- A lit sign stands at the edge of a round steel deck, and people step on its 3 mm steel roof. This part holds the roof up, 90 mm either side of the sign's middle.
- Datum: the deck's centre and top. The roof's underside is 88 high and runs from 825 to about 929 out.
- The deck ends 893 out at this place.
- A light bar, 22 wide and 8 high, lies on the deck across the part's way, centred 870 out.
- The sign's front diffuser stands 928 out.
- The roof's ends fold down to the deck, where one M5 screw holds each, 836 out and 304 either side of the sign's middle.
- Load: 1,000 N from a shoe anywhere on the roof, all of it on one support at worst.
- Indoors, wet shoes. 600 a year.

The load goes straight down, so an upright plate does the work: 3 mm S235, laser cut and welded under the roof, which is as thick.

It is 98 mm long at the top, from 827 to 925 out, and so ends 3 mm short of the diffuser. The deck stops earlier, so the foot ends at 892 and the front edge slants out from there to 30 mm above the deck. The overhang then works as a bracket.

A gap 28 wide and 12 high bridges the light bar, with 3 mm free on each side and 4 above.

The narrowest place is the toe beyond the gap, 8 × 3 mm at the deck. With 1,000 N at the roof's front edge, 929 out, and the back of the plate held down by the roof, the toe bears about 1,000 × 87.5 / 46.5 = 1,880 N, or 78 MPa. S235 takes that, and no fold is needed.

CAD program (FreeCAD, mm):

```python
"""Sign rib, lying flat: x runs out from the deck's centre and y up, with the deck's top at y = 175; z is the thickness."""

import FreeCAD as App
import Part
from FreeCAD import Vector

BASE_R = 900
DECK_Z = 175
SIGN_R = 935
SIGN_Z = (92, 205, 266)
SIGN_BACK = 825
SIGN_HOOD_T = 3
SIGN_LIGHT_R = 870


def flat_piece(outline, t):
    """A plate from z = 0 up."""
    points = [Vector(x, y, 0) for x, y in outline]
    face = Part.Face(Part.makePolygon(points + points[:1]))
    return face.extrude(Vector(0, 0, t))


back, front, toe, top = SIGN_BACK + 2, SIGN_R - 10, BASE_R - 8, SIGN_Z[2] - SIGN_HOOD_T
bridge = [(SIGN_LIGHT_R + x, DECK_Z + z) for x, z in ((-14, 0), (-14, 12), (14, 12), (14, 0))]

result = flat_piece([(back, DECK_Z), *bridge, (toe, DECK_Z), (front, SIGN_Z[1]), (front, top), (back, top)], SIGN_HOOD_T)
Part.show(result)
```
